- Holds a saxophone mouthpiece by its shank under a small deck, so that the reed faces squarely up.
- Datum: the mouthpiece axis and the shank's front end.
- Shank: 22 mm diameter, plastic, straight for 13 mm.
- Deck: underside 25 mm above the axis, two M4 screws from above, 22 mm left and right and 6 mm behind the datum.
- Surroundings: a box 66 mm wide, its floor 16 mm below the axis, with bottom corners rounded by 22 mm.
- When the reed is changed, the deck draws the mouthpiece off a cork; allow 100 N along the axis.
- The mouthpiece must be free to turn and slide for setting, and must not be marked.
- Six a year; indoor air.

A set screw would mark or crack a plastic shank, so the clamp grips it all round: a reamed 22 mm bore, slit on one side by 1.5 mm and closed by one M4 screw. Slackened, it lets the mouthpiece turn and slide.

It is milled from aluminium 6061, 12 mm thick, which uses the straight 13 mm of the shank. Round the lower half the wall is 4 mm or a little more, but only 3.4 mm where it runs into the lower jaw. It ends 15 mm below the axis with a large rounding, 1 mm above the box's floor. A wall of 5 mm would touch.

The top widens to 54 mm and lies flat on the deck, with two M4 threads 10 mm deep. The pinch screw stands 17 mm from the axis and enters from below, through a clearance hole up to the slit and a thread above it. With 1 kN in the screw and a friction of 0.15, the two jaws hold at least 300 N against the 100 N of the cork.

CAD program (build123d, mm):

```python
"""Shank clamp. The mouthpiece's axis is the x axis, which points backward, and z is up; the shank's front end lies at x = 44."""

from math import radians, sin, tan
from build123d import *

X = Vector(1, 0, 0)
Z = Vector(0, 0, 1)
OVER = Rot(180, 0, 0)
LEFT, RIGHT = -1, 1
SIDES = (LEFT, RIGHT)
CLEAR = {2: 2.4, 3: 3.4, 4: 4.5, 5: 5.5, 6: 6.6, 8: 9, 10: 11, 12: 13}
PITCH = {2: 0.4, 3: 0.5, 4: 0.7, 5: 0.8, 6: 1, 8: 1.25, 10: 1.5, 12: 1.75, 15: 1.5}
SLIT = 1.5
SHANK_X = 44
SHANK_D = 22
SHANK_CLAMP_T = 12
LIP_DECK_Z = 25
LIP_DECK_T = 8


def spot(point, way):
    """A place on a face; its z points out of the work."""
    return Location(Plane(Vector(point), z_dir=way))


def upright(points, z, way=Z):
    return [spot((x, y, z), way) for x, y in points]


def outline(points):
    """A face through corners (a, b) or (a, b, radius)."""
    if sum(p[0] * q[1] - q[0] * p[1] for p, q in zip(points, [*points[1:], points[0]])) < 0:
        points = points[::-1]
    runs = []
    for k, p in enumerate(points):
        a, b, c = (Vector(q[0], q[1]) for q in (points[k - 1], p, points[(k + 1) % len(points)]))
        u, v, r = (a - b).normalized(), (c - b).normalized(), p[2] if len(p) > 2 else 0
        half = radians(u.get_angle(v)) / 2
        runs.append((b + u * (r / tan(half)), b + (u + v).normalized() * (r / sin(half) - r), b + v * (r / tan(half))) if r else (b,))
    edges = []
    for run, after in zip(runs, [*runs[1:], runs[0]]):
        edges += [Edge.make_three_point_arc(*run)] if len(run) > 1 else []
        edges += [Edge.make_line(run[-1], after[0])] if (run[-1] - after[0]).length > 1e-6 else []
    return Face(Wire(edges))


def slab(plane, points, start, end):
    """The outline on that plane, drawn out along its normal."""
    return Solid.extrude(plane.offset(start) * outline(points), plane.z_dir * (end - start))


def block(x0, x1, y0, y1, z0, z1, r=0):
    return slab(Plane.XY, [(x0, y0, r), (x1, y0, r), (x1, y1, r), (x0, y1, r)], z0, z1)


def cut(*shapes):
    add(list(shapes), mode=Mode.SUBTRACT)


HOLES = []  # the hole table of the piece last built


def hole(d, places, depth, under=0, **how):
    """Holes from each place inward; they begin `under` below it."""
    places = [p * Pos(0, 0, -under) for p in places]
    with Locations(*places):
        Cylinder(d / 2, depth, align=(Align.CENTER, Align.CENTER, Align.MAX), mode=Mode.SUBTRACT)
        if "countersink" in how:
            Cone(0, how["countersink"] / 2, how["countersink"] / 2, align=(Align.CENTER, Align.CENTER, Align.MAX), mode=Mode.SUBTRACT)
    HOLES.extend({"at": p.position, "along": -Plane(p).z_dir, "d": d, "depth": depth, **how} for p in places)


def clearance(size, places, depth, under=0, sunk=False):
    hole(CLEAR[size], places, depth, under, **({"countersink": round(2.24 * size + 0.1, 1)} if sunk else {}))


def tapped(size, places, depth, under=0, blind=False, pitch=None):
    """A thread; in a blind hole the tap drill goes three pitches further."""
    pitch = pitch or PITCH[size]
    hole(size, places, depth, under, tap=size, pitch=pitch, blind=blind)
    if blind:
        with Locations(*[p * Pos(0, 0, -under - depth) for p in places]):
            Cylinder(round(size - pitch, 1) / 2, 3 * pitch, align=(Align.CENTER, Align.CENTER, Align.MAX), mode=Mode.SUBTRACT)


def reamed(d, places, depth, under=0, both_ends=False):
    """A through hole with a lead-in of 0.5."""
    hole(d, places, depth, under, ream=d, countersink=d + 1)
    if both_ends:
        hole(round(d) - 1, [p * Pos(0, 0, -under - depth) * OVER for p in places], 1, countersink=d + 1)


LIP_DECK_TOP = LIP_DECK_Z + LIP_DECK_T
SHANK_CLAMP_AT = upright([(SHANK_X + SHANK_CLAMP_T / 2, s * 22) for s in SIDES], LIP_DECK_TOP)
PINCH_AT = spot((SHANK_X + SHANK_CLAMP_T / 2, SHANK_D / 2 + 6, -7), -Z)


def slit():
    return block(-100, 100, 0, 50, -SLIT / 2, SLIT / 2)


def shank_clamp_outline():
    r, y, z = SHANK_D / 2 + 4, PINCH_AT.position.Y, PINCH_AT.position.Z
    return Plane.YZ.offset(SHANK_X) * outline([(-r, -r, r - 1), (r - 6, -r, 10), (y - 4.5, z, 1), (y + 5, z, 2), (y + 5, 6, 4), (27, 12, 4), (27, LIP_DECK_Z), (-27, LIP_DECK_Z), (-27, 12, 4), (-r, 4, 4)])


with BuildPart() as p:
    extrude(shank_clamp_outline(), amount=SHANK_CLAMP_T)
    reamed(SHANK_D, [spot((SHANK_X + SHANK_CLAMP_T, 0, 0), X)], SHANK_CLAMP_T)
    cut(slit())
    clearance(4, [PINCH_AT], -PINCH_AT.position.Z - SLIT / 2)
    tapped(4, [PINCH_AT], 18, blind=True)
    tapped(4, SHANK_CLAMP_AT, 10, LIP_DECK_T, blind=True)

result = p.part
```
